Two torch carriages run on the same rails, and only the left one is driven. Your part makes the right one follow, and it sets the distance between the torches. Each carriage has one M6 thread for it in its front face, both on one level line. Datum is the left thread; the right one is 62 away when the torches stand at their normal 210. Users want to open that distance by up to 15.

Vertical rams pass in front of the faces: keep the part between 44 left of the datum and 106 right of it. Its height may reach 30 below and 43 above the line. Towing takes about 100 N. If the carriages run into a buffer, the motor pushes them together with up to 1.4 kN. Dusty shop air; 30 a year.

A flat bar with a hole and a slot does both jobs at the normal setting; at a wider one it tows, but can't be trusted to keep the distance when a buffer is hit. It is laser-cut from 6 mm S235 and zinc-plated, 105 x 20, with corners of 5.

The 6.6 hole sits on the left screw. The slot lets the right screw stand anywhere from 62 to 78, which opens the torch distance by 16. I start the slot at the normal setting on purpose. When a buffer pushes the carriages together, the screw then bears on the slot's end and doesn't rely on friction. The clamped screws hold the light towing pull. At a wider setting the right one has to hold the push as well, and it can't be trusted to: an M6 of class 8.8 clamps with about 9 kN, which at a friction of 0.12 holds 1.1 kN of the 1.4. A hard run into a buffer can then close the torches up, as far as the normal setting, where the slot's end stops them. A wider setting that has to withstand this needs a bar of its own, with a round 6.6 hole at that screw distance instead of the slot: at 77 for torches 15 further apart. The screw then bears on the hole, as it does on the slot's end. With the slotted bar, measure the torches' distance after such a run, before the next cut.

Beside the slot, (20 − 6.6) x 6 = 80 mm² remains, so 1.4 kN gives 18 MPa. The bar reaches from −15 to 90, clear of both rams.

The model, in CadQuery:

```python
"""Link bar."""

import cadquery as cq

CLEAR = {3: 3.4, 4: 4.5, 5: 5.5, 6: 6.6, 8: 9, 10: 11, 12: 13.5, 16: 18}
STATION_X = (-130, 80)
LINK_BAR = (105, 20, 6)
LINK_X = 74
LINK_SLOT = 16


def span(ends):
    return ends[1] - ends[0]


l, w, t = LINK_BAR
slot_x = span(STATION_X) - 2 * LINK_X + LINK_SLOT / 2

bar = (
    cq.Workplane("XY")
    .box(l, w, t, centered=(False, True, False))
    .translate((-15, 0, 0))
    .edges("|Z")
    .fillet(5)
)
hole = cq.Workplane("XY").circle(CLEAR[6] / 2).extrude(t)
slot = (
    cq.Workplane("XY")
    .pushPoints([(slot_x, 0)])
    .slot2D(LINK_SLOT + CLEAR[6], CLEAR[6])
    .extrude(t)
)

result = bar.cut(hole).cut(slot)
```
